A degree ring sits on the nose of a dividing head's spindle, and something has to clamp it against the collar behind. Take the spindle's end face as datum. The nose has an M52 x 1.5 external thread, 8 mm long from that face. The ring's front face stands 6 mm back; its bore is 52 mm, with a 0.5 mm chamfer. Tooling fills the spindle's socket, inside the thread, and a driver that turns with the spindle comes within 19 mm of the end face. The clamp holds only the ring in place, against a nudge of the hand; cutting torque does not pass through it. It is slackened now and then to reset the ring's zero, with a hand tool. Oil and iron dust are normal here. Quantity: 200 a year.

With the ring's face 6 mm back, a 6 mm nut ends flush with the spindle and has four turns of thread, plenty for holding a scale. The outside is 66 mm, which gives a clamping face about 6 mm wide round the ring's chamfered bore.

It is tightened by a pin spanner in two opposite 3 mm holes, drilled through on a 59 mm circle. They lie midway between thread and rim, with 2 mm of steel on each side. The nut can therefore stay round, with no flats or corners to catch a hand or a rag on a turning spindle. Both outer edges have 0.5 mm chamfers.

The load is small and the thread is most of the work, so free-cutting steel suits it. Bore, thread and clamping face are turned in one chucking, which keeps the face square to the thread and the pressure on the ring even.

CAD program (build123d, mm):

```python
"""Ring nut."""

from build123d import *

NOSE_D = 52
NUT_D = 66
NUT_T = 6


def half_section(*corners):
    """The half section of a turned piece: (diameter, z) or (diameter, z, chamfer) at each corner."""
    at = [Vector(c[0] / 2, 0, c[1]) for c in corners]
    points = []
    for k, c in enumerate(corners):
        sides = (at[k - 1], at[(k + 1) % len(at)])
        points += [at[k] + (s - at[k]).normalized() * c[2] for s in sides] if len(c) > 2 else [at[k]]
    return Face(Wire.make_polygon(points))


class Turned(BasePartObject):
    """A half section revolved about z."""

    def __init__(self, *corners, mode=Mode.ADD):
        super().__init__(Solid.revolve(half_section(*corners), 360, Axis.Z), mode=mode)


NUT_HOLES = (NUT_D + NOSE_D) / 4  # for a pin spanner

with BuildPart() as p:
    Turned((NOSE_D, 0), (NUT_D, 0, 0.5), (NUT_D, NUT_T, 0.5), (NOSE_D, NUT_T))
    with PolarLocations(NUT_HOLES, 2):
        Hole(1.5)

result = p.part
```
